Closing the sensor end of a small brushless motor in a 40 mm casing bore, this piece centres the rotor's bearing on the stator and sets the sensors' angle. From its back face as datum, an 8 x 19 x 6 bearing sits at 3 to 9 mm on a 1 mm wave washer pushing with 15 N; the sensor board, 34 mm across, rests at 9.5 mm on two M2 screws, 13.5 mm from the axis at 90° and 270°; the stator's end face stands at 19 mm, with a step 37.96 mm across and 3 mm long and a groove 4.2 mm wide at 0°. Leads pass through the back 14.4 mm from the axis at 30° and 150°, needing 8 x 4 mm each. Behind, over the half from 180° to 360°, a plastic half-ring of 17.85 mm inner radius enters by 1.5 mm and must be kept from turning. About 85 °C; 50,000 a year.

Bearing and stator must share one axis, while the rest only has to be there. So I die cast a cup in A380 and bore the bearing seat and the stator's recess in one holding.

The outside is 39.96 mm, a close glued fit in the casing, with a 39.4 mm band at the back for the chuck. The recess, 38 mm across, takes 2.5 mm of the stator's step and stops on its end face at 19 mm. A lug 4 mm wide lies in the groove with 0.1 mm either side; at that radius this is 0.3°, so the sensors stay timed.

The bearing's boss rises to 9 mm, just under the board, from a 3 mm web. Two cast pads at 9.5 mm carry the board, tapped M2 5 mm deep. Windows of 8.4 x 4.5 mm let the leads out. Half the back edge is cut away, 1.5 mm deep outside a radius of 17.6 mm, and the steps at its ends stop the half-ring from turning.

CAD program (build123d, mm):

```python
"""Rear shield."""

from math import cos, radians, sin
from build123d import *

SMALL = (8, 19, 6, 11.5)
PLAY = 0.04
KEY_PLAY = 0.1
CASING_D, CASING_BORE = 45, 40  # the casing's outside and bore
FIT_D, GRIP_D, GRIP_L = CASING_BORE - PLAY, 39.4, 5  # die castings: their fit in the casing, and the band that the lathe grips
STEP_D = 38
STEP_L = 3
SHIELD_L = 19
BOSS_D = 23
REAR_FLOOR = 2
WAVE_T = 1
SHIELD_HOLE = 15
SKIRT_BORE = 36.2
REAR_BOSS = REAR_FLOOR + WAVE_T + SMALL[2]
SHIELD_RIM, LUG_W, LUG_L = SHIELD_L + STEP_L - 0.5, 4, 3  # each shield's lug lies in the stator's groove, which times the Hall sensors
REBATE_R, REBATE_L = 17.6, 1.5  # half of the shield's back is rebated, and keys the plastic half-ring behind it
WINDOW_R, WINDOW_L, WINDOW_W, HALL_WINDOW, PHASE_WINDOW = 14.4, 8.4, 4.5, 150, 30  # the sensors' plug passes through
HALL_Z = 9.5
HALL_SCREWS = [(0, 13.5), (0, -13.5)]
HALL_TAP = {"d": 1.6, "depth": 6.5, "tap": 2, "tap_depth": 5}


def section(*points):
    """Half section of a round piece, from (radius, z) corners."""
    with BuildSketch(Plane.XZ) as half:
        with BuildLine():
            Polyline(*points, close=True)
        make_face()
    return half.sketch


def polar(radius, angle):
    return radius * cos(radians(angle)), radius * sin(radians(angle))


def tapped_hole(d, depth, tap, tap_depth):
    return d / 2, tap / 2, tap_depth, depth


def circles(piece, radius, z):
    return [e for e in piece.edges().filter_by(GeomType.CIRCLE) if abs(e.radius - radius) < 0.01 and abs(e.arc_center.Z - z) < 0.01]


def cup_outside(top):
    return [(GRIP_D / 2, 0), (GRIP_D / 2, GRIP_L), (FIT_D / 2, GRIP_L + 0.8), (FIT_D / 2, top)]


def beside_lug(side):
    """What is left out of a shield's rim, round its lug on +x or -x."""
    with BuildPart() as room:
        with BuildSketch(Plane.XY.offset(SHIELD_RIM)):
            Circle(CASING_D)
            with Locations((side * STEP_D / 2, 0)):
                Rectangle(2 * LUG_W, LUG_W, mode=Mode.SUBTRACT)
        extrude(amount=2 * LUG_L)
    return room.part


def rebate():
    with BuildPart() as room:
        revolve(section((REBATE_R - 0.15, -1), (CASING_D, -1), (CASING_D, REBATE_L), (REBATE_R, REBATE_L)))
        split(bisect_by=Plane.ZX.offset(KEY_PLAY), keep=Keep.BOTTOM)
    return room.part


def shield(floor, boss_top, side):
    """A motor end shield: skirt with a recess for the stator's step, and a bearing boss."""
    hole, boss, web, top = SHIELD_HOLE / 2, BOSS_D / 2, 3, SHIELD_RIM + LUG_L
    with BuildPart() as cup:
        revolve(section((hole, 0), *cup_outside(top), (STEP_D / 2, top), (STEP_D / 2, SHIELD_L), (SKIRT_BORE / 2, SHIELD_L), (17.4, web),
                        (boss + 0.2, web), (boss - 0.3, boss_top), (SMALL[1] / 2, boss_top), (SMALL[1] / 2, floor), (hole, floor)))
        fillet(circles(cup, 17.4, web) + circles(cup, boss + 0.2, web), 0.8)
        add([beside_lug(side), rebate()], mode=Mode.SUBTRACT)
    return cup.part


def shield_windows():
    with BuildPart() as windows:
        with BuildSketch(Plane.XY.offset(-1)):
            for a in (HALL_WINDOW, PHASE_WINDOW):
                with Locations(polar(WINDOW_R, a)):
                    RectangleRounded(WINDOW_L, WINDOW_W, 0.6, rotation=a + 90)
        extrude(amount=5, taper=-3)
    return windows.part


tapped = True

with BuildPart() as cup:
    add(shield(REAR_FLOOR, REAR_BOSS, 1))
    with BuildSketch(Plane.XY.offset(HALL_Z)):
        with PolarLocations(15, 2, 90):
            RectangleRounded(7.6, 4.6, 1)  # pads for the Hall board
    extrude(amount=2 - HALL_Z, taper=-3)
    add(shield_windows(), mode=Mode.SUBTRACT)
    if tapped:
        with Locations([(x, y, HALL_Z) for x, y in HALL_SCREWS]):
            CounterBoreHole(*tapped_hole(**HALL_TAP))

result = cup.part
```
